A tracking transponder stands on top of the hull tube, and its stem is held from inside by a nut. The nut is flat and the tube is round, so something has to go between them.

From the hull axis: the tube's bore has a radius of 90 mm. The stem comes through it radially, 14 thick down to a radius of 88, then M12 x 1 down to 77. The nut is 18 across flats and 6 high, and needs its whole thread on the stem. It must never bottom on the end of the 14 mm part.

The sea presses the transponder onto the hull, so the only load is the hand-tight nut, say 300 N. It is dry in there. One per vehicle, 20 a year.

Two faces matter: one curved to the 90 mm bore, one flat for the nut. Sintered PA12 gives both in one go, and it won't scratch the tube.

The flat lies at a radius of 85, so the washer is 5 mm thick along the tube's crown and 4.2 at its sides. The thick part of the stem ends at 88, which leaves 3 mm before the nut could bottom. The nut then runs from 85 to 79, inside the thread that ends at 77.

The hole is 14.4, to clear the stem. At 24 across, the washer carries the whole nut. Pressure under the nut is about 300 / 92 mm² = 3.3 MPa, which nylon bears.

The part in CadQuery (millimetres):

```python
"""Stem washer."""

import cadquery as cq

BAND_R = 90  # radius of the tube's bore
TRACKER_STEM_D = 14
STEM_WASHER = (24, 85)

bore = cq.Workplane("XZ").circle(BAND_R).extrude(50, both=True)

washer = (
    cq.Workplane("XY", origin=(0, 0, STEM_WASHER[1]))
    .circle(STEM_WASHER[0] / 2)
    .circle(TRACKER_STEM_D / 2 + 0.2)
    .extrude(10)
    .intersect(bore)
)

result = washer
```
